- Shuts the rear of a servo motor over its resolver; must come off for service. Datum: joint face, z rearward, y up.
- The rear shield has a Ø46.5 bore, 8.3 deep, sealed by an O-ring 44 × 1, and M2.5 threads at (±14.3, ±21.8). Its outline is 49.6 square with relieved corners.
- To clear inside: resolver Ø34 up to z = 5.5; nut 9.2 across corners and shaft end up to z = 11; clamp screw heads at radius 18.6 to 22.4, ending at z = −4.
- Room behind: up to z = 26.
- Screw heads are Ø4.7.
- No load beyond handling. Splashed factory air, IP65.
- 10,000 a year.

Only the resolver, nut and shaft end need depth, so a flat plate 5 mm thick carries a Ø39 cap that rises to 14 mm. Making the whole cover that high would add metal over the screws for nothing. Inside, the cap ends at 12 mm, 1 mm beyond the shaft.

Die casting in A380 forms this stepped shell, with walls of about 2 mm round the resolver, in a die that parts at the joint face. Turning then finishes only that face, the Ø46.47 register and the O-ring groove.

The register is 3.7 long, which stops it 0.3 mm short of the clamp screw heads. The groove's floor is Ø45, so the 1 mm cord is squeezed into 0.75 mm. Four Ø2.7 holes take the screws outside the seal. Two sides are waisted between the corners and a middle tab.

The part in CadQuery (millimetres):

```python
"""Cover."""

import math
import cadquery as cq

flange = 53
flange_t = 5.5
frame, arm, arm_r, relief_r, gusset = 50, 35, 1.5, 1.5, 3.7
housing_length, rear_length, cover_t, motor_length = 57, 26.5, 5, 103
housing_at = flange_t
rear_at = housing_at + housing_length
cover_at = rear_at + rear_length
tab_w, cover_waist = 20, 41.5
cap_d, cap_r = 39, 2.5  # the cover's cap over the resolver nut
cap_h = motor_length - cover_at
edge = 0.3
wall_draft = 1
core_draft = 3
cast_stock = 0.4
cast_r = 0.8
cast_wall = 2
register_d = 46.5
register_h = 3.7
register_wall = 2.15
register_play = 0.03
groove_d = 45
groove_w = 1.5
groove_land = 1.4
screw_clear = 2.7
cover_screw_xy = (14.3, 21.8)
parting_h = 4.6


def lean(height, angle):
    """How far a face with that draft leans over that height."""
    return height * math.tan(math.radians(angle))


def corners(x, y):
    return [(x, y), (-x, y), (-x, -y), (x, -y)]


def outline(points):
    """A sketch through the points; a third number rounds that corner."""
    sketch = cq.Sketch().polygon([p[:2] for p in points + points[:1]])
    for x, y, radius in (p for p in points if len(p) > 2):
        sketch = sketch.vertices(cq.NearestToPointSelector((x, y, 0))).fillet(radius).reset()
    return sketch


def turned(points):
    """A round shape from its half section (radius, z)."""
    return cq.Workplane("XZ").placeSketch(outline(points)).revolve(360, (0, 0, 0), (0, 1, 0))


def mirrored(points):
    """The points of a right half, followed by those of the left."""
    return points + [(-x, *rest) for x, *rest in reversed(points)]


def register_cut():
    """What the lathe takes off a casting at its register, O-ring groove and joint face."""
    rim = (register_d - register_play) / 2
    groove = (
        cq.Workplane("XY", origin=(0, 0, -groove_land - groove_w))
        .circle(flange / 2)
        .circle(groove_d / 2)
        .extrude(groove_w)
    )
    return turned([(rim - edge, -register_h), (rim, edge - register_h), (rim, 0), (flange, 0), (flange, -register_h)]).union(groove)


cover_places = corners(*cover_screw_xy)
rear_flat, rear_arm = (size / 2 + lean(parting_h, 2 * wall_draft) for size in (frame, arm))


def cover_casting():
    """The resolver cover as it leaves the die, which parts at its joint face. Its back is left as cast, but for the screw holes."""
    less, rim = lean(rear_length - parting_h, wall_draft), register_d / 2
    out, side, well = rear_flat - less, rear_arm - less, rim - register_wall
    quarter = [(out, tab_w / 2, cast_r), (cover_waist / 2, tab_w / 2 + 3, relief_r), (cover_waist / 2, 2 * side + gusset - cover_waist / 2, cast_r),
               (side, side + gusset, relief_r), (side, out, arm_r)]
    half = mirrored(quarter)
    inner = cap_d / 2 - cast_wall
    plate = (
        cq.Workplane("XY", origin=(0, 0, -cast_stock))
        .placeSketch(outline(half + [(-x, -y, r) for x, y, r in half]))
        .extrude(cover_t + cast_stock, taper=2 * wall_draft)
    )
    cap = turned([(0, -register_h), (rim + cast_stock, -register_h), (rim + cast_stock + lean(register_h, core_draft), -cast_stock), (rim + cast_stock, cover_t),
                  (cap_d / 2, cover_t, cast_r), (cap_d / 2 - lean(cap_h - cover_t, core_draft), cap_h, cap_r), (0, cap_h)])
    step, top = cover_t - cast_wall, cap_h - cast_wall
    core = turned([(0, -register_h), (well, -register_h), (well - lean(step + register_h, 2 * core_draft), step, cast_r), (inner + lean(cast_wall, core_draft), step, cast_r),
                   (inner - lean(top - cover_t, core_draft), top, cast_r), (0, top)])
    return plate.union(cap).cut(core)


cover = (
    cover_casting()
    .cut(register_cut())
    .copyWorkplane(cq.Workplane("XY", origin=(0, 0, cover_t)))
    .pushPoints(cover_places)
    .hole(screw_clear)
)

result = cover
```
